The shoe stays on the acoustic camera and slides into a dovetail on the gimbal. Datum: the middle of its underside; x along the slide, y across, z toward the camera.

The dovetail is 44 long, 8 deep and 49.5 wide at its floor, with flanks 30 degrees off vertical. The shoe enters with its -x end first. A cone-pointed screw presses on its +y flank at z = 4. From the -y side a sprung 3 mm pin at x = 10, z = 3.5 reaches in to y = -19.5 and can retreat 5. It must snap in by itself, hold the camera if the screw slackens, and still allow 2 mm of sliding each way for balance.

The camera's foot needs 2 mm of air above the dovetail. It takes a 1/4-20 screw at the centre (head 11 x 4), a 4 mm pin at y = -14 and a 6-core lead through a 7 mm hole at y = 14. The lead's plug lies under the shoe. Camera below 1.5 kg, 5 g bumps, rain. Forty a year.

Flanks that slide and clamp want accurate metal, so I mill the shoe from 6061 and anodise it.

It is 10 mm high, which gives the foot its 2 mm of air, and 64 mm long, so it fills the dovetail's whole length wherever it is slid for balance. The base is 48 mm wide with a 1 mm land; above it both flanks lean in at 30 degrees, to 37.6 mm at the top.

A ramp, 10 mm long and 6 mm deep, takes off the leading corner at -y and pushes the pin back as the shoe goes in. The pin then drops into a notch that ends at y = -18. The notch is 7 mm wide: the 3 mm pin plus 2 mm each way. It is closed at both ends, so the shoe cannot leave while the pin is in.

A 13 mm pocket, 5 mm deep, sinks the camera screw's head below the sliding face. A groove in the underside runs from the lead's hole to the leading end, where the lead can trail while the shoe is drawn out to reach the plug.

The model, in CadQuery:

```python
"""Sensor shoe. As it slides in, its ramp pushes the safety catch back, which then drops into the notch."""

import math
import cadquery as cq

CLEAR = {2: 2.4, 2.5: 2.9, 3: 3.4, 4: 4.5, 5: 5.5, 6: 6.6, 8: 9}
BALANCE_SLIDE = 2
SHOE = (64, 48, 10)
SHOE_LAND = 1
TAIL_ANGLE = 30
SHOE_PIN_Y = -14
SHOE_LEAD_Y = 14
SHOE_LEAD = 7
SHOE_GROOVE = 2.5
CATCH_X = 10
CATCH_PIN = 3
CATCH_TIP = 19.5
CATCH_RAMP = 10

TAIL_SLOPE = math.tan(math.radians(TAIL_ANGLE))
SHOE_NECK = SHOE[1] / 2 - (SHOE[2] - SHOE_LAND) * TAIL_SLOPE
SHOE_POCKET = (13, 5)
NOTCH_W, NOTCH_R = CATCH_PIN + 2 * BALANCE_SLIDE, 1.5
NOTCH_Y = NOTCH_R - CATCH_TIP
SHOE_RAMP = [(-SHOE[0] / 2, -SHOE[1] / 2), (CATCH_RAMP - SHOE[0] / 2, -SHOE[1] / 2), (-SHOE[0] / 2, NOTCH_Y)]


def catch_notch():
    return (
        cq.Workplane("XY")
        .center(CATCH_X, NOTCH_Y - SHOE[2] / 2)
        .rect(NOTCH_W, SHOE[2])
        .extrude(SHOE[2])
        .edges("|Z")
        .fillet(NOTCH_R)
    )


half = SHOE[1] / 2
shoe = (
    cq.Workplane("YZ")
    .polyline([(-half, 0), (half, 0), (half, SHOE_LAND), (SHOE_NECK, SHOE[2]), (-SHOE_NECK, SHOE[2]), (-half, SHOE_LAND)])
    .close()
    .extrude(SHOE[0] / 2, both=True)
    .cut(cq.Workplane("XY").polyline(SHOE_RAMP).close().extrude(SHOE[2]))
    .cut(catch_notch())
)
shoe = (
    shoe.faces(">Z")
    .workplane(origin=(0, 0, 0))
    .pushPoints([(0, 0)])
    .hole(CLEAR[6])
    .pushPoints([(0, SHOE_LEAD_Y)])
    .hole(SHOE_LEAD)
    .pushPoints([(0, SHOE_PIN_Y)])
    .hole(4)
)
pocket_d, pocket_depth = SHOE_POCKET
shoe = shoe.cut(cq.Workplane("XY").circle(pocket_d / 2).extrude(pocket_depth))

# the lead trails here while the shoe slides out far enough to uncover its plug
groove = (
    cq.Workplane("XY")
    .center(-SHOE[0] / 2, SHOE_LEAD_Y)
    .slot2D(SHOE[0] + SHOE_LEAD - 1, SHOE_LEAD - 1)
    .extrude(SHOE_GROOVE)
)

result = shoe.cut(groove)
```
